The last bellows on each digit needs a closed end. It stops in the fingertip clip, which has an open hole at its far side that should be filled too, or it will collect dirt and catch threads.

Zero is the clip's middle, plus toward the fingertip. The bellows' neck, TPU with 9.7 mm bore, lies from -8.75 to -5.75. A round pocket of 13.4 mm ends in a step at -4.55 that can take thrust. The hole to fill is 12.1 mm across, in a wall from 7.25 to 8.75. In between stand two snap hooks, 4.4 mm either side of the axis, which spring in 0.6 mm.

Pressure is 180 kPa, and the bellows pushes with up to 27 N: 22.6 N from the air, and 4.5 N from its folds when they are pressed together. It squirms unless guided from inside; it bends to 75 degrees and closes to 20 mm, with 8 mm taken by a guide from the other end. 50,000 a year, please.

Air on the 9.7 mm bore pushes the plug outward with 0.18 x 73.9 = 13 N, and the end of the neck adds the rest of the 27 N. A 13.1 mm flange against the clip's step takes that, so the barb only has to seal. Its ridge is 10.6 mm and stretches the neck by 9 %.

One moulding in acetal does both jobs. A 7.4 mm waist runs from the flange to the far wall and clears the springing hooks. There it ends in a disc of 11.9 mm, 1.5 mm thick, which fills the hole with 0.1 mm to spare all round and lies flush with the clip's face.

On the bellows side a tapered horn reaches 8 mm into the folds as a guide, which leaves 4 mm to the one opposite. The piece is hollow from that end up to the disc, which leaves a wall of 1.2 mm at the waist and 2.7 mm at the barb's ridge. The barb cools last and may sink a little; with 0.1 mm off its diameter it still stretches the neck by 8 %. The gate sits on a 0.5 mm flat on the flange.

The part in CadQuery (millimetres):

```python
"""Tip plug. Shuts the last bellows, and fills the far opening of the tip clip."""

import cadquery as cq

CLIP_LENGTH = 17.5
CLIP_END_WALL = 1.5
SADDLE_DIAMETER = 12.1  # squeezes the neck of a bellows by a fifth on the ridge of its barb
NOTCH_RADIUS = 0.3
ROOT_DIAMETER = 10.8
BELLOWS_WALL = 0.55
NECK_BORE = ROOT_DIAMETER - 2 * BELLOWS_WALL
NECK_LENGTH = 3
LIP_DIAMETER = 13.1
FLANGE_WIDTH, WAIST_DIAMETER, WAIST_BORE = 1, 7.4, 5.2  # the waist leaves the hooks room to spring
GATE_FLAT = 0.5  # on the rim of a flange; it keeps the stub of the gate clear of the clip
HORN = ((7.5, 8.4), (8, 7.4))
NECK_BARB = (NECK_BORE, 10.2, 10.6, NECK_LENGTH, 1)  # it stretches a neck by 9 %, which then seals with 0.3 MPa before it is clipped


def barb(size, root):
    """Outline (x, radius) of a barb from its root at x to its tip; it points along X."""
    bore, shank, ridge, length, cone = size
    ridge_x, tip = root + length - cone, root + length
    return [(root, shank / 2), (ridge_x, shank / 2), (ridge_x, ridge / 2), (tip, bore / 2 - 0.1)]


def reversed_end(outline):
    """The same outline at the other end of the clip."""
    return [(-x, radius) for x, radius in outline[::-1]]


def turned(outline, notches):
    """A round piece about X from its half section, with those inside corners rounded."""

    def in_notch(edge):
        return any(abs(edge.Center().x - x) < 1e-4 and abs(edge.radius() - radius) < 1e-4 for x, radius in notches)

    return (
        cq.Workplane("XY")
        .polyline(outline)
        .close()
        .revolve(360, (0, 0, 0), (1, 0, 0))
        .edges("%CIRCLE")
        .filter(in_notch)
        .fillet(NOTCH_RADIUS)
    )


NECK_END = CLIP_LENGTH / 2 - NECK_LENGTH
FLANGE_BACK, FLANGE_FLAT = NECK_END - FLANGE_WIDTH, LIP_DIAMETER / 2 - GATE_FLAT
NECK_SPIGOT = [(FLANGE_BACK, LIP_DIAMETER / 2), (NECK_END, LIP_DIAMETER / 2), *barb(NECK_BARB, NECK_END),
               *((CLIP_LENGTH / 2 + length, diameter / 2) for length, diameter in HORN)]
SPIGOT_ROOT = NECK_SPIGOT[2]
WAIST_AND_SPIGOT = [(FLANGE_BACK, WAIST_DIAMETER / 2), *NECK_SPIGOT]
TIP_WAY = [(NECK_SPIGOT[-1][0], WAIST_BORE / 2 + 0.15), (CLIP_END_WALL - CLIP_LENGTH / 2, WAIST_BORE / 2 - 0.2)]


def flanged(outline, notches):
    """A round fitting, with the flat for its gate on each flange."""
    beyond_flat = (
        cq.Workplane("XY")
        .box(CLIP_LENGTH, LIP_DIAMETER, 2 * LIP_DIAMETER, centered=(True, False, True))
        .translate((0, FLANGE_FLAT, 0))
    )
    return turned(outline, notches).cut(beyond_flat)


face, back, cap = -CLIP_LENGTH / 2, TIP_WAY[-1][0], SADDLE_DIAMETER / 2 - 0.1
outline = [(face, 0), (face, cap), (back, cap), (back, WAIST_DIAMETER / 2), *WAIST_AND_SPIGOT, *TIP_WAY, (back, 0)]

result = flanged(reversed_end(outline), reversed_end([*outline[3:5], SPIGOT_ROOT]))
```
